In a stepping pipe shear, one spring has to open the handle after each squeeze and press the drive link toward the blade's teeth. Both parts meet at a 6 mm screw, and the spring goes round a 10 mm spacer on it, in a gap 4.7 mm wide beside the link.

Measured from the screw with the handle shut, the link offers a horn 52 mm back and 35 mm up, to be pushed upward. The handle's floor is 10.5 mm down, about 6 mm back. The link swings up to 28.5° away from the shut position, relative to the handle, and the moment should stay above 100 N mm throughout. The horn belongs to the link's plate next to the spring, 1.5 mm thick. Nothing should rub on the paint. Damp; 50,000 a year.

A torsion spring fits, because both parts turn about the spacer. I use 1.3 mm stainless spring wire, coiled and bent on a wire former.

With the handle shut, as the program draws it, the coil has 2.4 turns at a mean radius of 6.2 mm. Wound this far, its bore of 11.1 mm still leaves room on the 10 mm spacer, and its width of about 4.5 mm fits the gap.

With the handle shut it is wound by 58° and gives about 230 N mm, falling to an estimated 115 N mm at the end of the swing. Bending stress at 230 N mm is 32 × 230 / (π × 1.3³) = 1,070 MPa, before the coil's curvature is counted.

The wire former has to bend the spring in its free shape, with 58° less wrap than drawn: 802°, or 2.2 turns, at a mean radius of 6.2 × 860 / 802 = 6.65 mm. Bent as drawn, it would lie slack with the handle shut and open nothing.

The long leg has two straights, 24.5 and 37.5 mm, to reach the horn, and ends in a 6 mm foot bent square under it. The short leg stands on the handle's floor and is cranked 2 mm inward, away from the painted wall.

The part in FreeCAD (millimetres):

```python
"""Lever spring."""

from math import cos, radians, sin, tan
import FreeCAD as App
import Part
from FreeCAD import Vector


def polar(length, angle):
    return Vector(length * cos(radians(angle)), length * sin(radians(angle)), 0)


UP = Vector(0, 0, 1)
LINK_T, LINK_GAP, HOLE_PLAY = 1.5, 3.6, 0.1
LINK_HALF = LINK_GAP / 2 + LINK_T
LEVER_WIRE = 1.3
LEVER_COIL_R = 6.2
LEVER_PITCH = 1.33
LEVER_WRAP = 860
LONG_LEG, FOOT, FOOT_R = ((24.5, 15), (37.5, 37.4)), 6, 3  # two straights as (length, angle)
SHORT_LEG, TOE_IN = (3.5, 6.5), 2  # cranked away from the lever's wall


def bent_wire(d, edges):
    first = edges[0].FirstParameter
    circle = Part.makeCircle(d / 2, edges[0].valueAt(first), edges[0].tangentAt(first))
    return Part.Wire(edges).makePipeShell([Part.Wire(circle)], True, False)


def tangent_arc(start, tangent, end):
    """Arc from start to end that leaves start along the unit vector tangent."""
    chord = end - start
    along = chord / chord.Length
    middle = start + (tangent + along) * (chord.Length / 2 / (1 + tangent.dot(along)))
    return Part.Arc(start, middle, end).toShape()


def rounded_path(points, r):
    """Straights through the points, with the corners rounded to radius r."""
    edges, start = [], points[0]
    for before, corner, after in zip(points, points[1:], points[2:]):
        a, b = (corner - before).normalize(), (after - corner).normalize()
        trim = r * tan(a.getAngle(b) / 2)
        arc_start, arc_end = corner - a * trim, corner + b * trim
        edges += [Part.makeLine(start, arc_start), tangent_arc(arc_start, a, arc_end)]
        start = arc_end
    return edges + [Part.makeLine(start, points[-1])]


def coil(r, pitch, wrap, heading, z):
    """Turns about Z, anticlockwise from a leg that comes in along heading at height z; a negative pitch winds downward."""
    count = 2 * (wrap // 60 + 1)
    points = [polar(r, heading - 90 + wrap * i / count) + UP * (z + pitch * wrap / 360 * i / count) for i in range(count + 1)]
    arcs = []
    for start, end in zip(points, points[1:]):
        tangent = arcs[-1].tangentAt(arcs[-1].LastParameter) if arcs else polar(1, heading)
        arcs.append(tangent_arc(start, tangent, end))
    return arcs


def lever_spring_path():
    """Drawn as fitted with the handle shut, wound by 58 degrees; x runs back and y up from the screw's axis.
    The short leg stands on the lever's floor, the long one pushes the link toward the blade's teeth; squeezing winds it tighter.
    So it opens the lever, with 230 to 115 N mm, until the link has swung by 28.5 degrees."""
    turns = coil(LEVER_COIL_R, -LEVER_PITCH, LEVER_WRAP, LONG_LEG[0][1] + 180, -LINK_HALF - HOLE_PLAY - LEVER_WIRE / 2)
    first = turns[0].valueAt(turns[0].FirstParameter)
    last = turns[-1].valueAt(turns[-1].LastParameter)
    heading = turns[-1].tangentAt(turns[-1].LastParameter)
    knee, ankle = first + polar(*LONG_LEG[0]), last + heading * SHORT_LEG[0]
    top, toe = knee + polar(*LONG_LEG[1]), ankle + heading * SHORT_LEG[1] + UP * TOE_IN
    long_leg = rounded_path([top + UP * FOOT, top, knee, first], FOOT_R)
    short_leg = rounded_path([last, ankle, toe], FOOT_R)
    return [*long_leg, *turns, *short_leg]


result = bent_wire(LEVER_WIRE, lever_spring_path())
Part.show(result)
```
